This cross beam joins the two hulls of a 92 kg survey catamaran at the aft end of its welded aluminium frame, in salt spray, and 60 are needed a year. From the beam's middle at deck level, a leg of 50 x 50 x 2 mm box tube starts 305 out on each side and falls outward at 38°, its end cut square to its own length; two 30 mm square rails at 285 and two 25 mm square rails at 187 butt on the fore face with their tops flush, and an outrigger welded along the aft face may carry 304 N at its tip, 422 aft. When the boat rocks on two diagonal feet, one leg pushes up with 451 N at 395 from the middle, and the rails take that load off again.

The legs settle most of the section. A 50 mm leg falling at 38° shows an end face 39.4 mm high, so a tube 50 wide and 40 high covers it. Both ends are sawn at 38° from square, which leaves 610 mm along the top and 547 along the bottom, and the joint closes without a filler piece.

For bending I let the whole 451 N travel in to the inner rail: 451 x 208 mm = 94 N m. With a 2 mm wall the section modulus is about 4,260 mm³, and the stress 22 MPa. Welded 6063 keeps about 65 beside the seams, so the wall is ample and the same as in the legs, which makes the welds even.

The outrigger's 304 N x 447 mm = 136 N m, half to each end, twists the closed tube at only 9 MPa.

The beam has no holes. It is sawn from stock box tube and powder-coated with the frame.

CAD program (CadQuery, mm):

```python
"""Aft beam, along X with z up. The origin is the middle of the tube, 20 below the deck level that the brief measures from."""

import math
import cadquery as cq


def tan(degrees):
    return math.tan(math.radians(degrees))


SHOULDER, SLOPE = 305, 38
BOX_WALL, BOX_CORNER = 2, 3
AFT_BEAM_W, BEAM_H = 50, 40

BOTTOM = SHOULDER - BEAM_H * tan(SLOPE)

bore = (
    cq.Workplane("XY")
    .box(2 * SHOULDER + 20, AFT_BEAM_W - 2 * BOX_WALL, BEAM_H - 2 * BOX_WALL)
    .edges("|X")
    .fillet(BOX_CORNER - BOX_WALL)
)

beam = (
    cq.Workplane("XZ")
    .polyline([
        (-BOTTOM, -BEAM_H / 2),
        (BOTTOM, -BEAM_H / 2),
        (SHOULDER, BEAM_H / 2),
        (-SHOULDER, BEAM_H / 2),
    ])
    .close()
    .extrude(AFT_BEAM_W / 2, both=True)
    .edges("|X")
    .fillet(BOX_CORNER)
    .cut(bore)
)

result = beam
```
